At each end of a welding positioner an upright steel bracket turns with the axis, and the work frame has to rest on something that sticks out from it. That is your part; one design serves both ends.

From the bracket's face and the turning axis: the bracket is 200 mm wide and 30 mm thick, ends 200 mm below the axis, and may be grooved up to 3 mm. The frame's pad, 200 mm wide, comes down about 160 mm below the axis and covers from 30 to 110 mm out. On a line 70 mm out it has four M12 threads at ±28 and ±84 mm and two 10 mm dowel holes at ±56 mm. At one end the screws wear sleeves of 14.2 mm.

It carries 4.6 kN at that line, in any direction as the frame rolls, with 1,960 N m of peak torque about the axis. It must not creep under reversing load. 300 a year.

With the frame on its side, the weight acts about 170 mm from the axis and adds to the torque: 1,960 + 4,600 × 0.17 = 2,740 N m, twisting the shelf. On 200 × 20 mm that is about 110 MPa, which S355 bears. The holes in its root lie at mid-thickness, where twisting stress is low. At 15 mm, only 2.5 mm would be left beside an M10 thread.

The root sits 3 mm deep in the bracket's groove and is held by seven M10 screws. Friction alone might creep when the torque reverses, so two hardened 10 mm dowels, 128 mm apart, take it at about 21 kN each. Their holes are reamed through the bracket with the pair screwed together.

The shelf reaches 110 mm, to the pad's far edge. The frame screws get 14.5 mm holes, which also pass the sleeves. It is milled from flat stock.

The part in build123d (millimetres):

```python
"""Shelf. Its edge at y = 0 sits in the bracket's groove."""

from build123d import *

PITCH = {4: 0.7, 5: 0.8, 6: 1, 8: 1.25, 10: 1.5, 12: 1.75, 16: 2}
TAP_DRILL = {5: 4.2, 6: 5, 8: 6.8, 10: 8.5, 12: 10.2, 16: 14}
DOWEL_TIGHT = 9.98
LEAD_IN = 0.5
TUBE_W = 80
BRACKET_W = 200
SHELF_T, SHELF_REACH = 20, 110
SHELF_GROOVE = 3
SHELF_THREAD = 22
SHELF_SCREW_XS = (-84, -44, -22, 0, 22, 44, 84)
ROOT_DOWEL_XS, ROOT_DOWEL_DEPTH = (-64, 64), 20  # tight in shelf and bracket, which are reamed as a pair; they carry the drive's torque and the weight's: about 21 kN each at the peak
ROOT_DOWEL_HOLE = ROOT_DOWEL_DEPTH + 2
FRAME_SCREW_XS, FRAME_SCREW_HOLE, SHELF_DOWEL_XS = (-84, -28, 28, 84), 14.5, (-56, 56)
SHELF_HOLE_Y = SHELF_GROOVE + SHELF_REACH - TUBE_W / 2
DOWN = (Align.CENTER, Align.CENTER, Align.MAX)
FLIP = Rot(0, 180, 0)


def faces_at(points, z, from_below=False):
    """Places on a face at height z, for holes that enter it."""
    return Locations(*[Pos(x, y, z) * (FLIP if from_below else Pos()) for x, y in points])


def bore(d, depth):
    Cylinder(d / 2, depth, align=DOWN, mode=Mode.SUBTRACT)


def lead_in(d):
    Cone(d / 2, d / 2 + LEAD_IN, LEAD_IN, align=DOWN, mode=Mode.SUBTRACT)


def drilled(d, depth):
    """A blind hole that ends in the point of a 118 degree drill."""
    bore(d, depth)
    with Locations((0, 0, -depth)):
        Cone(0, d / 2, 0.3 * d, align=DOWN, mode=Mode.SUBTRACT)


def drill_depth(d, thread):
    return thread + 3 * PITCH[d]


def tapped(d, thread):
    drilled(TAP_DRILL[d], drill_depth(d, thread))
    bore(d, thread)


def dowel_hole(d, depth):
    bore(d, depth)
    lead_in(d)


with BuildPart() as shelf:
    Box(BRACKET_W, SHELF_GROOVE + SHELF_REACH, SHELF_T, align=(Align.CENTER, Align.MIN, Align.MIN))
    with faces_at([(x, SHELF_HOLE_Y) for x in FRAME_SCREW_XS], SHELF_T):
        bore(FRAME_SCREW_HOLE, SHELF_T)
    with faces_at([(x, SHELF_HOLE_Y) for x in SHELF_DOWEL_XS], SHELF_T):
        dowel_hole(DOWEL_TIGHT, SHELF_T)
    with Locations(*[Location((x, 0, SHELF_T / 2), (90, 0, 0)) for x in SHELF_SCREW_XS]):
        tapped(10, SHELF_THREAD)
    with Locations(*[Location((x, 0, SHELF_T / 2), (90, 0, 0)) for x in ROOT_DOWEL_XS]):
        drilled(DOWEL_TIGHT, ROOT_DOWEL_HOLE)
        lead_in(DOWEL_TIGHT)

result = shelf.part
```
